Two of these swing at the ends of a bar turning at 2,286 rpm and cut grass to a radius of 400 mm. The pivot is 262 mm from the spindle's axis: a shoulder 18 mm in diameter and 4.5 mm long under the bar, closed below by a 6 mm thick bolt head. The cutting edge must lie 15 mm below the bar's underside. On hitting a stone the blade has to swing back under the bar, and however it swings it must stay within 404 mm of the spindle's axis. It also has to lift the grass and blow the clippings out. Mowers take 800 a year.

An edge that meets stones wants hard, tough steel, so I take 4 mm 42CrMo4, laser cut and bent soft, then hardened to 45 HRC and ground.

- The 60 mm wide blade steps down 10.75 mm between 300 and 325 mm radius. Its lower face then runs 4.5 mm below the bolt head, which stays out of the stubble.
- The 18.4 mm hole and the 4 mm thickness leave play on the shoulder for free swinging.
- The leading edge is ground at 30 degrees from above, over the outer 62 mm.
- Behind it a 20 mm wing turns up at 30 degrees to move air. It stops at 392 mm, so its corner, which swings further out than the tip's, reaches no more than 402 mm.

About 0.18 kg outside the step pulls 3.7 kN. Over the step's height that is 40 N m, or 250 MPa in the 60 × 4 mm section.

The model, in CadQuery:

```python
"""Blade, pointing along +x. The spindle's axis is the z axis; the bar's underside is at z = 115, the cutting edge at z = 100."""

import math
import cadquery as cq


def polar(r, degrees, centre=(0, 0)):
    return centre[0] + r * math.cos(math.radians(degrees)), centre[1] + r * math.sin(math.radians(degrees))


CUT = 800
CUT_Z = 100
BAR_Z = 115
BLADE_T = 4
BLADE_W = 60
BLADE_PIVOT = 262
BLADE_STEP = (300, 325)
BLADE_EDGE = 335
BLADE_BEVEL = 30
BLADE_SHOULDER = (18, BLADE_T + 0.5)
WING_X, WING_W, WING_ANGLE = (335, 392), 20, 30  # lifts the grass and blows the clippings out


def outline(workplane, corners):
    """A closed wire through corners (x, y, radius), the first one sharp."""
    points = [cq.Vector(x, y) for x, y, _ in corners]
    wire = workplane.moveTo(points[0].x, points[0].y)
    for k in range(1, len(corners)):
        p, r = points[k], corners[k][2]
        if not r:
            wire = wire.lineTo(p.x, p.y)
            continue
        a, b = (points[k - 1] - p).normalized(), (points[(k + 1) % len(points)] - p).normalized()
        half = math.acos(a.dot(b)) / 2
        leg = r / math.tan(half)
        start, end = p + a * leg, p + b * leg
        middle = p + (a + b).normalized() * (r / math.sin(half) - r)
        wire = wire.lineTo(start.x, start.y).threePointArc((middle.x, middle.y), (end.x, end.y))
    return wire.close()


def beside(line, by):
    """The open line moved to its left, corners mitred."""
    ways = [(cq.Vector(*b) - cq.Vector(*a)).normalized() for a, b in zip(line, line[1:])]
    left = [cq.Vector(-w.y, w.x) for w in ways]
    mitres = [left[0], *[(a + b) * (1 / (1 + a.dot(b))) for a, b in zip(left, left[1:])], left[-1]]
    return [(p[0] + m.x * by, p[1] + m.y * by) for p, m in zip(line, mitres)]


def strip(workplane, line, t, r):
    """The section of a sheet t thick that lies on the left of the line, bent to the inside radius r."""
    turns_left = [(b[0] - a[0]) * (c[1] - b[1]) > (b[1] - a[1]) * (c[0] - b[0]) for a, b, c in zip(line, line[1:], line[2:])]
    near = [0, *[r + t if k else r for k in turns_left], 0]
    far = [0, *[r if k else r + t for k in turns_left], 0]
    return outline(workplane, [(*p, q) for p, q in zip(line, near)] + [(*p, q) for p, q in zip(beside(line, t), far)][::-1])


BLADE_TIP = math.sqrt((CUT / 2) ** 2 - (BLADE_W / 2) ** 2)
BLADE_ROOT_Z = BAR_Z - (BLADE_SHOULDER[1] + BLADE_T) / 2
sharp = True

blade = strip(
    cq.Workplane("XZ"),
    [(BLADE_PIVOT, BLADE_ROOT_Z), (BLADE_STEP[0], BLADE_ROOT_Z), (BLADE_STEP[1], CUT_Z), (BLADE_TIP, CUT_Z)],
    BLADE_T,
    3 * BLADE_T,
).extrude(BLADE_W / 2, both=True)
root = cq.Workplane("XY", origin=(BLADE_PIVOT, 0, BLADE_ROOT_Z)).circle(BLADE_W / 2).extrude(BLADE_T)

heel = (BLADE_W / 2 + 5, CUT_Z)
wing = strip(
    cq.Workplane("YZ").workplane(offset=WING_X[0]),
    [(0, CUT_Z), heel, polar(WING_W, WING_ANGLE, heel)],
    BLADE_T,
    3 * BLADE_T,
).extrude(WING_X[1] - WING_X[0])

bore = cq.Workplane("XY", origin=(BLADE_PIVOT, 0, CUT_Z)).circle((BLADE_SHOULDER[0] + 0.4) / 2).extrude(BAR_Z - CUT_Z)
blade = blade.union(root).union(wing).cut(bore)

if sharp:
    run = BLADE_T / math.tan(math.radians(BLADE_BEVEL))
    bevel = (
        cq.Workplane("YZ")
        .workplane(offset=BLADE_EDGE)
        .polyline([(-BLADE_W / 2, CUT_Z), (run - BLADE_W / 2, CUT_Z + BLADE_T), (-BLADE_W / 2, CUT_Z + BLADE_T)])
        .close()
        .extrude(CUT / 2 - BLADE_EDGE)
    )
    blade = blade.cut(bevel)

result = blade
```
